Design the middle body of a twin-wheel drive axle that holds its gear train in grease. From the axle's middle, end caps close it at 40 mm on the right and, over a 3 mm gear flange, at 37 mm on the left, each with six M4 screws on a 72.5 mm circle; the caps slip over an 80 mm outside, in to 32 mm from the middle. On the left a fixed ring gear of 65 mm enters as far as 15.7 mm from the middle, with a 0.46 mm thrust ring between it and a shoulder at 15 mm. A 57 mm crown wheel turns in the middle, and on the right a 61.5 mm differential. A motor adapter with a 28 mm spigot and a foot 48 mm long seats on one side, on a shim 34.5 mm from the axis, with four M4 screws 19.5 mm along and 16 mm across from its centre. A hanger 62 mm long seats on top at 36 mm, with four M5 screws 12 mm along and 9 mm across, and two 4 mm dowels 12 mm along, on the centre line. Each tyre, 58 mm out, carries 950 N. The floor is 60 mm below the axis; keep 12 mm clear. 600 a year.

Almost everything here is round about one axis, so the housing is turned from thick C45 tube, with both bores cut in one set-up, then milled on two sides and nickel plated. Bending is only 950 N × 58 mm = 55 N m, little for an 80 mm tube. The threads set the walls.

Both ends are bored 65 mm, which leaves a 7.5 mm wall and 1.75 mm of steel on either side of each M4 thread. A 60 mm land, 30 mm long, stays in the middle; it clears the crown wheel, gives the thrust ring a shoulder and thickens the wall under the two seats.

The flats lie at 34.5 and 36 mm. The adapter's screws stand 16 mm off centre, where the round bore falls away: 34.5 − 28.3 = 6.2 mm of thread. The screws may fill only 5 mm of it: on the left the ring gear lies right behind, and the near edge of the thread meets it after 34.5 − 29.3 = 5.2 mm. The thinnest wall, 2 mm, is at the middle of that flat beyond the land. The side threads break into the bore, so their screws need sealant.

The model, in build123d:

```python
"""Axle housing. The axle lies along Z, with its middle at the origin: +Z is right, +X is the top and +Y the motor adapter's side.
The neck is the adapter's foot, and the rocker is the hanger."""

import math
from build123d import *

def polar(radius, angle):
    return radius * math.cos(math.radians(angle)), radius * math.sin(math.radians(angle))


def circle_of(diameter, count, start=0):
    return [polar(diameter / 2, start + 360 * k / count) for k in range(count)]


def corners(x, y):
    return [(x, y), (-x, y), (-x, -y), (x, -y)]


FIT = 0.04  # play of a pilot
PRESS = 0.02
EDGE, CONE = 0.5, 1  # chamfer of turned edges, and length of a lead-in
PITCH = {3: 0.5, 4: 0.7, 5: 0.8, 6: 1, 8: 1.25, 10: 1.5}
ROCKER_W = 62
ROCKER_FOOT = 36
ROCKER_HOLES = corners(12, 9)
ROCKER_DOWELS = [(x, 0) for x, _ in ROCKER_HOLES[:2]]
DOWEL_D = 4
NECK_W = 48
NECK_SEAT = 34.5
SPIGOT_D = 28
ADAPTER_HOLES = corners(19.5, 16)
HOUSING_D = 80
HOUSING_END = 40
HOUSING_BORE = 60
RING_D, RING_FROM, RING_FLANGE = 65, 15, 37
HOUSING = dict(outside=[(HOUSING_D - FIT, -RING_FLANGE, HOUSING_END)], inside=[(RING_D, -RING_FLANGE, -RING_FROM), (HOUSING_BORE, -RING_FROM, RING_FROM), (RING_D, RING_FROM, HOUSING_END)])
NECK_FLAT, ROCKER_FLAT = NECK_W + 0.4, ROCKER_W + 0.6
CAP_HOLES, CAP_THREAD_END = circle_of(72.5, 6, 30), 29
UP = (Align.CENTER, Align.CENTER, Align.MIN)
DOWN = (Align.CENTER, Align.CENTER, Align.MAX)


def skin(steps, edge, way):
    """Diameter and height along turned steps, their sharp edges chamfered; way is 1 outside and -1 in a bore. A cone joins steps that stand apart."""
    points = []
    for k, (d, low, high) in enumerate(steps):
        for z, along, beside in ((low, 1, steps[k - 1:k] if k else []), (high, -1, steps[k + 1:k + 2])):
            ledge = way * (d - beside[0][0]) / 2 if beside else math.inf
            c = min(edge, 0.4 * ledge, 0.4 * (high - low))
            if beside and z not in beside[0][1:]:
                corner = [(d, z)]
            elif 0 < ledge < 0.3:  # a seat is entered over a cone
                corner = [(beside[0][0], z), (d, z + along * CONE)]
            elif c > 0 and high - low > EDGE:
                corner = [(d - 2 * way * c, z), (d, z + along * c)]
            else:
                corner = [(d, z)]
            points += [p for p in corner[::along] if p not in points[-1:]]
    return points


def skins(outside, inside, edge=EDGE, bonded=False):
    """The outer and inner line of a turned piece; a blind bore opens at the top, and a bonded rim keeps its edges."""
    outer, inner = skin(outside, 0 if bonded else edge, 1), skin(inside, edge, -1)
    if not inside:
        inner = [(0, outer[0][1]), (0, outer[-1][1])]
    elif inside[0][1] > outside[0][1]:
        inner = [(0, outer[0][1]), (0, inside[0][1]), inside[0][:2], *inner[2:]]
    return outer, inner


def half_section(points):
    """A sketch to revolve about Z, from diameters and heights."""
    with BuildSketch(Plane.XZ) as section:
        with BuildLine():
            Polyline([(d / 2, z) for d, z in points], close=True)
        make_face()
    return section.sketch


def turned(**steps):
    outer, inner = skins(**steps)
    return half_section(outer + inner[::-1])


def hole(d, depth):
    Cylinder(d / 2, depth, align=DOWN, mode=Mode.SUBTRACT)


def tapped_hole(d, depth):
    """A blind thread, with its core hole two pitches deeper."""
    hole(d, depth)
    hole(d - PITCH[d], depth + 2 * PITCH[d])


def below(z):
    """A face that looks toward -Z, with x kept and y turned over."""
    return Plane((0, 0, z), x_dir=(1, 0, 0), z_dir=(0, 0, -1))


def beside(angle, radius, z):
    """A plane on the side of a round piece, with its x along the piece's axis."""
    return Plane((*polar(radius, angle), z), x_dir=(0, 0, 1), z_dir=(*polar(1, angle), 0))


with BuildPart() as housing:
    revolve(turned(**HOUSING), Axis.Z)
    for angle, height, length in ((90, NECK_SEAT, NECK_FLAT), (0, ROCKER_FOOT, ROCKER_FLAT)):
        with Locations(beside(angle, height, 0)):
            Box(length, HOUSING_D, HOUSING_D, align=UP, mode=Mode.SUBTRACT)
    with Locations(beside(90, NECK_SEAT, 0)):
        hole(SPIGOT_D, NECK_SEAT)
        with Locations(ADAPTER_HOLES):
            hole(4, NECK_SEAT)
    with Locations(beside(0, ROCKER_FOOT, 0)):
        with Locations(ROCKER_HOLES):
            hole(5, ROCKER_FOOT)
        with Locations(ROCKER_DOWELS):
            hole(DOWEL_D - PRESS, ROCKER_FOOT)
    for face, end in ((Plane.XY.offset(HOUSING_END), HOUSING_END), (below(-RING_FLANGE), RING_FLANGE)):
        with Locations(face), Locations(CAP_HOLES):
            tapped_hole(4, end - CAP_THREAD_END)

result = housing.part
```
